- Job: tie the front and rear posts of a floor cabinet together on each side, once at the bottom and once under the top deck. One part serves all four places.
- Datum: y from the cabinet's front face, z from the floor.
- Posts: mild steel tube with 3 mm walls, 30 mm wide. The front post's rear face is at y = 30, the rear post's front face at y = 580.
- Bottom place: base plate at z = 90, lower edge of the side panel's opening at z = 120.
- Top place: upper edge of that opening at z = 707, underside of the 3 mm steel deck at z = 737.
- Steel tabs 3 mm thick, which hold the panel, are joined to the edges facing the opening.
- Load: the deck carries an instrument of about 67 kg. Let one upper rail take half, 67 x 9.81 / 2 = 330 N, at mid-length.
- Dry test room; 240 a year.

The posts stand 550 mm apart, and deck, base plate and panel opening leave 30 mm of height. A square tube of 30 x 30 mm, cut to 550 mm, fills that place and meets the posts over their full width.

It is mild steel S235, which welds readily to the posts, tabs and deck. The wall is 3 mm, like the parts it joins, so both sides of each weld take heat alike.

Strength does not decide the wall. With 330 N in the middle, the bending stress is 330 x 550 / 4 / 2480 = 18 MPa, and the sag is 330 x 550³ / (48 x 210 000 x 37 200) = 0.15 mm.

The process is one square saw cut at each end. There are no holes, so the rail has no left, right, top or bottom, and one saw setting makes all 240. Powder coating follows once the frame is welded, because paint would spoil the welds.

The part in FreeCAD (millimetres):

```python
"""Side rail. The origin is the middle of its front end, which stands at y = 30 and z = 105 (bottom) or 722 (top) in the cabinet."""

import FreeCAD as App
import Part
from FreeCAD import Vector

CAB_D = 640
TUBE, TUBE_WALL, REAR_POST = 30, 3, 60
SIDE_RAIL = CAB_D - TUBE - REAR_POST


def prism(w, h, length, radius):
    """A bar along y, centred on the axis, with its long edges rounded."""
    bar = Part.makeBox(w, length, h, Vector(-w / 2, 0, -h / 2))
    long_edges = [e for e in bar.Edges if e.BoundBox.YLength > length / 2]
    return bar.makeFillet(radius, long_edges)


def box_tube(w, h, length, wall=TUBE_WALL):
    outer = prism(w, h, length, wall + 1)
    inner = prism(w - 2 * wall, h - 2 * wall, length, 1)
    return outer.cut(inner)


length = SIDE_RAIL

tube = box_tube(TUBE, TUBE, length)

result = tube
Part.show(result)
```
